We need the removable cover for a 48 V battery case: the lid and both long sides. It closes a steel body 476 mm wide and 705 mm long, whose lips lie 248.5 mm above the underside. Body and cover each get a coat 0.08 mm thick.

M5 threads in the body:
- each side: nine at 74 mm pitch, centred on the length, 13 mm above the underside; and 15 mm from each end, three at 76 mm pitch about 125 mm above the underside
- lips: 15 mm from each end, ±55 and ±205 mm from the centreline

An insulating sheet of 400 × 645 mm is glued centrally inside the lid. The case stands on end or lies lid up, in a niche 550 mm wide and 900 mm high. It sheds 110 W without a fan, and a failed cell's gas must get out in either position. No 12 mm finger may enter. Dry rooms; 1,000 a year.

Lid and sides are one U of 1.5 mm DC01, laser cut, with two bends, then powder coated. It carries no cells, so it can be thinner than a load-bearing shell, and one piece bares the whole pack when it is lifted off.

Inside it measures 477 mm over the 476 mm body. Of the 0.5 mm a side, the two coats take 2 × 0.08 = 0.16 mm. The other 0.34 mm is for bending scatter. The 38 screw holes are 6.4 mm for M5, which gives 0.7 mm all round for the same reason.

Gas and warm air leave through 48 slots of 25 × 4 mm, about 46 cm² together. They are in the lid, which is free both when the case stands and when it lies on its underside. The insulating sheet covers the middle 400 mm, so the slots sit in the margins and start 5.5 mm beyond its edge. At 4 mm wide they keep a finger out.

The part in FreeCAD (millimetres):

```python
"""Hood. The lid and both sides. Warm air and a venting cell's gas leave by the slots, which stop short of the breaker inside the upper end.

Drawn as the case stands on end: z runs up its length from 0 to 705, the lid faces +y, and the body's underside is at y = -125.
"""

import FreeCAD as App
import Part
from FreeCAD import Vector

X, Y, Z = Vector(1, 0, 0), Vector(0, 1, 0), Vector(0, 0, 1)
SIDES = (-1, 1)
WIDE_CLEAR = {3: 3.6, 4: 5, 5: 6.4, 6: 7.4, 8: 10}  # across bends and welds
WIDTH, DEPTH, HEIGHT = 480, 250, 705
HOOD_T = 1.5
UNDER_Y, LID_Y = -DEPTH / 2, DEPTH / 2
HOOD_EDGE_Y = UNDER_Y + 3
LOWER_SCREW_Y, LOWER_SCREW_PITCH, LOWER_SCREWS = UNDER_Y + 13, 74, 9
END_SCREW_IN, END_SCREW_PITCH = 15, 76  # three at each end of a side
LID_SCREW_XS = (-205, -55, 55, 205)
VENT_SLOT, VENT_PITCH, VENTS, VENT_GRID = (25, 4), 10, 12, (436, 320)  # four groups beside the insulating sheet: 46 cm2, open whether the case stands or lies


def spread(pitch, count, middle=0):
    """Evenly spaced values about a middle."""
    return [middle + (k - (count - 1) / 2) * pitch for k in range(count)]


def grid(middle, x_pitch, y_pitch, x_count=2, y_count=2):
    return [(x, y) for x in spread(x_pitch, x_count, middle[0]) for y in spread(y_pitch, y_count, middle[1])]


def channel(wide, leg, thick, height):
    """A folded U by its outer sizes: its back on the x axis, its legs toward +y. The inner radius is its thickness."""
    def block(inset, radius):
        box = Part.makeBox(wide - 2 * inset, leg - inset, height, Vector(inset - wide / 2, inset, 0))
        bends = [e for e in box.Edges if e.BoundBox.ZLength > height / 2 and e.CenterOfMass.y < leg / 2]
        return box.makeFillet(radius, bends)

    return block(0, 2 * thick).cut(block(thick, thick))


def slot(length, width, depth):
    """A slot along x, by its overall sizes, cut toward -y."""
    r = width / 2
    c = length / 2 - r
    edges = [
        Part.LineSegment(Vector(-c, 0, -r), Vector(c, 0, -r)),
        Part.Arc(Vector(c, 0, -r), Vector(c + r, 0, 0), Vector(c, 0, r)),
        Part.LineSegment(Vector(c, 0, r), Vector(-c, 0, r)),
        Part.Arc(Vector(-c, 0, r), Vector(-c - r, 0, 0), Vector(-c, 0, -r)),
    ]
    return Part.Face(Part.Wire([e.toShape() for e in edges])).extrude(Y * -depth)


END_ZS = (END_SCREW_IN, HEIGHT - END_SCREW_IN)
SIDE_SCREWS = [(LOWER_SCREW_Y, z) for z in spread(LOWER_SCREW_PITCH, LOWER_SCREWS, HEIGHT / 2)] + [(y, z) for z in END_ZS for y in spread(END_SCREW_PITCH, 3)]
HOOD_SCREWS = [(Vector(s * WIDTH / 2, y, z), X * s) for s in SIDES for y, z in SIDE_SCREWS] + [(Vector(x, LID_Y, z), Y) for z in END_ZS for x in LID_SCREW_XS]

hood = channel(WIDTH, LID_Y - HOOD_EDGE_Y, HOOD_T, HEIGHT)
hood.Placement = App.Placement(Vector(0, LID_Y, 0), App.Rotation(Z, 180))

# the cutters stand proud of the sheet on both faces
holes = [Part.makeCylinder(WIDE_CLEAR[5] / 2, 3 * HOOD_T, point + way * HOOD_T, way * -1) for point, way in HOOD_SCREWS]
vent = slot(*VENT_SLOT, 3 * HOOD_T)
vents = [
    vent.translated(Vector(x, LID_Y + HOOD_T, z))
    for x, middle in grid((0, HEIGHT / 2), *VENT_GRID)
    for z in spread(VENT_PITCH, VENTS, middle)
]

result = hood.cut(holes + vents)
Part.show(result)
```
